This is the core of a 650 bar hand pump, with a tank on top: a 50 mm tube with a 2 mm wall, sealed from inside by a 42 x 2.5 mm O-ring and held down by a central M8 tie rod. From the tank's axis at the body's top, an upright mounting plate is 37 mm left, with M8 holes 39 mm forward, 13 mm down and 39 mm back, 57 mm down; an 11 mm plunger slides 23.6 mm on a level axis 25.5 mm down; and its lever, with a 16 mm wide fork, swings 54° on a 10 mm pin 77 mm right and 50 mm down, which it pulls outward with 5.8 kN. Inside go inlet, outlet, release and overload balls (5, 9, 7 and 3.5 mm), an M12x1 valve retainer, an M10x1 release stem at the front, an upright 3 mm spring pin that stops its opening after 2 mm, an 8 mm intake strainer at the top and an M12x1.5 overload screw at the back, and a 3/8 NPT hose leaves below; 2,000 a year.

One casting holds both plunger bore and lever pivot, so the 5.8 kN between them never reaches the mounting bolts. Ductile iron is sand-cast, parted on the upright plane through both, with 1.5° draft and 2 mm of stock on machined faces.

The barrel is 28 mm round the 11 mm bore: 65 MPa x 1.37 = 89 MPa hoop stress. The lug is 14 mm wide, 1 mm a side inside the fork, and carries 5,800 N / (10 x 14) mm² = 41 MPa beside the pin. A milled nose on it stops the lever.

One stepped drilling from below, 11 then 6.5 mm, forms both check-valve seats in line. The plunger's bore opens between them. The release and overload drillings meet it on the hose side, and two 3.5 mm holes return their oil to the tank.

The tie rod's hole is flat-bottomed, which leaves 4.5 mm of iron above the plunger. The foot is bolted high on one side and low on the other, to resist the lever's moment both ways.

The model, in build123d:

```python
"""Pump body."""

from math import radians, sqrt, tan
from build123d import *

M8 = (8, 1.25)
M10_FINE = (10, 1)
M12_FINE = (12, 1.5)
M12_EXTRA_FINE = (12, 1)
NPT_1_4, NPT_3_8 = (13.34, 1.411), (16.77, 1.411)  # ASME B1.20.1, cut by taper taps; each cone is drawn straight, at its size halfway in
TAPER_CORES = {NPT_1_4: 11.4, NPT_3_8: 14.8}
CLEAR_M8 = 9
DRILL_POINT = 118
DRAFT, CAST_STOCK, CAST_R = 1.5, 2, 3
OIL_WAY = 4
PIPE_THREAD = 11.5
STAND_OFF = 37
BLOCK_LEFT, BLOCK_RIGHT, BLOCK_TOP, BLOCK_BOTTOM, BLOCK_W = -30, 32, -10, -62, 48
RIM_D, RIM_H = 58, 17
FLANGE_L, FLANGE_H, FLANGE_T, FLANGE_SEAT = 100, 67, 9, 6.5
PUMP_BOLTS = [(-39, -13), (39, 10 - FLANGE_H)]  # y, z: one high and one low, to take the lever's moment both ways
BARREL_D, BARREL_FACE, BARREL_DEPTH = 28, 51, 52
PIVOT_X, PIVOT_Z, LUG_TOP, LUG_BOTTOM = 77, -50, -45, -64
LUG_R, LUG_W, LUG_ROOT_W, NOSE_FROM, NOSE_TO = 10, 14, 24, 9, 12
VALVE_X, VALVE_Z, VALVE_BOSS_D, RELEASE_Y = -12, -36, 24, -47
PORT_SEAT, PORT_BOSS_D, PORT_DEPTH = -64, 28, 14.5
OVERLOAD_Y, SEAT_D, OVERLOAD_SEAT_D = 56, 3.5, 2
RETURN_HOLES = [(VALVE_X + 2.5, -15.5), (VALVE_X, 13.5)]  # the first lies aside, where the release ball cannot cover it
OUTLET_ROOM, INLET_ROOM, RELEASE_ROOM, OVERLOAD_ROOM = (11, 31), (6.5, 50), (8, 37), (10.5, 43.5)  # diameter, depth
INLET_BALL = 5
RELEASE_BALL = 7
RETAINER_L = 10
BOLT_SPOT, BARREL_SPOT, OUTLET_SPOT = 18, 24, 30  # spot faces
LINK_D, LINK_DEPTH, OVERLOAD_THREAD = 5.5, BARREL_FACE - VALVE_X - 1, 21
FILTER_D = 8
FILTER_IN = 5
GROOVE_OUT = 50.4
GROOVE_IN = 42
GROOVE_DEPTH = 7
TIE_IN = 11
TIE_HOLE = 15.5
SWING = 54
LEVER_PIN_D = 10
PLUNGER_D = 11
PLUNGER_Z = PIVOT_Z + 24.5
HEEL = LUG_R + 2  # the fork's floor lies flat on the lug's milled nose at full swing
STEM_NECK_AT = 24.5
STEM_D = 8
STEM_TRAVEL = 2
STOP_X = VALVE_X + 4.7
STEM_MOUTH, STEM_MOUTH_L, STEM_TAPPED, STEM_BORE_AT = 10.5, 7, 18, 20  # its hole in the body
SPRING_PIN = 3


def point_length(d):
    """Length of a drill's point."""
    return d / 2 / tan(radians(DRILL_POINT / 2))


def core(thread):
    """The tapping size of a thread."""
    return TAPER_CORES.get(thread, round(thread[0] - thread[1], 1))


def ball_rise(ball, hole):
    """From the rim of a hole to the centre of the ball that lies on it."""
    return sqrt(ball**2 - hole**2) / 2


def ball_depth(room, seat, ball):
    """From a valve drilling's mouth to the centre of its seated ball."""
    return room[1] + point_length(room[0] - seat) - ball_rise(ball, seat)


INLET_BALL_Z = PORT_SEAT + ball_depth(INLET_ROOM, SEAT_D, INLET_BALL)
RELEASE_BALL_Y = RELEASE_Y + ball_depth(RELEASE_ROOM, OIL_WAY, RELEASE_BALL)
STEM_Y = RELEASE_BALL_Y - RELEASE_BALL / 2
STOP_Y = STEM_Y - STEM_NECK_AT - STEM_TRAVEL - SPRING_PIN / 2
STEM_LEAD_IN = (core(M10_FINE) - STEM_D) / 2 / tan(radians(30))
UP, DOWN = (Align.CENTER, Align.CENTER, Align.MIN), (Align.CENTER, Align.CENTER, Align.MAX)
SIDES = (-1, 1)
TO_RIGHT = Rot(0, 90, 0)
TO_FRONT = Rot(90, 0, 0)
TO_BACK = Rot(-90, 0, 0)
TO_FLOOR = Rot(180, 0, 0)


def turned(*points):
    """A solid of revolution about z from (diameter, z) points."""
    with BuildPart() as solid:
        with BuildSketch(Plane.XZ):
            outline = [(0, points[0][1]), *[(d / 2, z) for d, z in points if d], (0, points[-1][1])]
            with BuildLine():
                Polyline(outline, close=True)
            make_face()
        revolve(axis=Axis.Z)
    return solid.part


def ring(outside, inside, height, z=0):
    with BuildPart() as solid:
        with BuildSketch(Plane.XY.offset(z)):
            Circle(outside / 2)
            Circle(inside / 2, mode=Mode.SUBTRACT)
        extrude(amount=height)
    return solid.part


def drilled(d, depth):
    """A drilled hole with its point, down from z = 0."""
    return turned((0, -depth - point_length(d)), (d, -depth), (d, 0))


def tapped(thread, depth):
    """A blind tapped hole, drilled two pitches deeper than its thread."""
    d, pitch = thread
    return drilled(core(thread), depth + 2 * pitch) + turned((d, -depth), (d, 0))


def pump_casting():
    """The pump body as cast, parted on y = 0."""
    with BuildPart() as half:
        with BuildSketch():  # valve block
            with Locations((BLOCK_LEFT, BLOCK_BOTTOM)):
                RectangleRounded(BLOCK_RIGHT - BLOCK_LEFT, BLOCK_TOP - BLOCK_BOTTOM, 5, align=Align.MIN)
        extrude(amount=BLOCK_W / 2, taper=DRAFT)
        fillet(half.edges().group_by(Axis.Z)[-1], CAST_R)
        with BuildSketch():  # foot
            with Locations((-STAND_OFF - CAST_STOCK - 1, -FLANGE_H)):
                RectangleRounded(FLANGE_T + CAST_STOCK + 1, FLANGE_H + CAST_STOCK + 1, 2, align=Align.MIN)
        extrude(amount=FLANGE_L / 2, taper=DRAFT)
        with BuildSketch() as lug:  # with the nose that stops the lever
            with BuildLine():
                eye = CenterArc((PIVOT_X, PIVOT_Z), LUG_R, -SWING, SWING + 100)
                nose = [eye.arc_center + Vector(HEEL + CAST_STOCK, -along).rotate(Axis.Z, -SWING) for along in (NOSE_TO, NOSE_FROM)]
                Polyline(eye @ 1, (BARREL_FACE, LUG_TOP), (BLOCK_RIGHT - 12, LUG_TOP), (BLOCK_RIGHT - 12, LUG_BOTTOM), *nose, eye @ 0)
            make_face()
        extrude(amount=LUG_W / 2, taper=DRAFT)
        with BuildSketch():  # the lug's root is wider than the fork
            add(lug.sketch)
            split(bisect_by=Plane.YZ.offset(BARREL_FACE), keep=Keep.BOTTOM)
        extrude(amount=LUG_ROOT_W / 2, taper=DRAFT)
    with BuildPart() as casting:
        add(turned((0, -RIM_H - 1), (RIM_D, -RIM_H), (RIM_D, 2 * CAST_STOCK)))  # rim for the reservoir
        split(bisect_by=Plane.XZ)
        split(bisect_by=Plane.XY.offset(CAST_STOCK + 1).rotated((DRAFT, 0, 0)), keep=Keep.BOTTOM)
        add(TO_FRONT * half.part)
        mirror(about=Plane.XZ)
        with Locations(Pos(0, 0, PLUNGER_Z) * TO_RIGHT):
            add(turned((BARREL_D, 0), (BARREL_D, BARREL_FACE + 1.5), (0, BARREL_FACE + CAST_STOCK + 0.5)))
        fillet(casting.edges().sort_by_distance((BLOCK_RIGHT, BARREL_D / 2, PLUNGER_Z))[0], CAST_R)
        with Locations((VALVE_X, 0)):  # boss for the hose
            add(turned((0, PORT_SEAT - CAST_STOCK - 0.5), (PORT_BOSS_D, PORT_SEAT - 1.5), (PORT_BOSS_D, VALVE_Z)))
        for end in RELEASE_Y, OVERLOAD_Y:
            with Locations(Pos(VALVE_X, 0, VALVE_Z) * TO_BACK):
                add(turned((VALVE_BOSS_D, 0), (VALVE_BOSS_D - 2 * abs(end) * tan(radians(DRAFT)), end)))
        fillet([casting.edges().filter_by(GeomType.CIRCLE).sort_by_distance((VALVE_X, s * BLOCK_W / 2, VALVE_Z))[0] for s in SIDES], CAST_R)
    return casting.part


with BuildPart() as body:
    add(pump_casting())
    split(bisect_by=Plane.XY, keep=Keep.BOTTOM)
    split(bisect_by=Plane.YZ.offset(-STAND_OFF))
    with Locations([Pos(FLANGE_SEAT - STAND_OFF, y, z) * TO_RIGHT for y, z in PUMP_BOLTS]):
        Cylinder(BOLT_SPOT / 2, FLANGE_T, align=UP, mode=Mode.SUBTRACT)
        Hole(CLEAR_M8 / 2, FLANGE_T)
    with Locations(Pos(PIVOT_X, 0, PIVOT_Z) * TO_FRONT):
        Hole(LEVER_PIN_D / 2)
    with Locations(Pos(PIVOT_X, 0, PIVOT_Z) * Rot(0, SWING, 0) * Pos(HEEL, 0, 0) * TO_RIGHT):  # stop face
        Box(4 * NOSE_TO, LUG_ROOT_W, 2 * CAST_STOCK, align=UP, mode=Mode.SUBTRACT)
    # The drillings
    add(ring(GROOVE_OUT, GROOVE_IN, -GROOVE_DEPTH), mode=Mode.SUBTRACT)
    CounterBoreHole(core(M8) / 2, M8[0] / 2, TIE_IN + 2, TIE_HOLE)  # flat-bottomed, to keep the wall over the plunger's bore
    with Locations((VALVE_X, 0)):  # intake
        add([drilled(FILTER_D, FILTER_IN + 1), drilled(SEAT_D, -INLET_BALL_Z)], mode=Mode.SUBTRACT)
    with Locations(RETURN_HOLES):  # back from the release and overload valves
        add(drilled(SEAT_D, -VALVE_Z), mode=Mode.SUBTRACT)
    with Locations(Pos(BARREL_FACE, 0, PLUNGER_Z) * TO_RIGHT):  # plunger bore, open to the room between the check balls
        Cylinder(BARREL_SPOT / 2, CAST_STOCK + 1, align=UP, mode=Mode.SUBTRACT)
        Cone(PLUNGER_D / 2, PLUNGER_D / 2 + 1, 1, align=DOWN, mode=Mode.SUBTRACT)
        add([drilled(PLUNGER_D, BARREL_DEPTH), drilled(LINK_D, LINK_DEPTH)], mode=Mode.SUBTRACT)
    with Locations(Pos(VALVE_X, 0, PORT_SEAT) * TO_FLOOR):  # hose port, 3/8 NPT; behind it the retainer's thread and both check valves
        Cylinder(OUTLET_SPOT / 2, CAST_STOCK + 1, align=UP, mode=Mode.SUBTRACT)
        CounterBoreHole(core(NPT_3_8) / 2, NPT_3_8[0] / 2, PIPE_THREAD, PORT_DEPTH)
        add([tapped(M12_EXTRA_FINE, PORT_DEPTH + RETAINER_L), drilled(*OUTLET_ROOM), drilled(*INLET_ROOM)], mode=Mode.SUBTRACT)
    with Locations(Pos(VALVE_X, RELEASE_Y, VALVE_Z) * TO_FRONT):
        add([drilled(STEM_MOUTH, STEM_MOUTH_L), tapped(M10_FINE, STEM_TAPPED), drilled(*RELEASE_ROOM), drilled(OIL_WAY, -RELEASE_Y)], mode=Mode.SUBTRACT)
        add(turned((STEM_D, -STEM_BORE_AT - STEM_LEAD_IN), (core(M10_FINE), -STEM_BORE_AT)), mode=Mode.SUBTRACT)  # the O-ring's lead-in
    with Locations((STOP_X, STOP_Y, VALVE_Z)):
        Hole(SPRING_PIN / 2)
    with Locations(Pos(VALVE_X, OVERLOAD_Y, VALVE_Z) * TO_BACK):
        add([tapped(M12_FINE, OVERLOAD_THREAD), drilled(*OVERLOAD_ROOM), drilled(OVERLOAD_SEAT_D, OVERLOAD_Y)], mode=Mode.SUBTRACT)

result = body.part
```
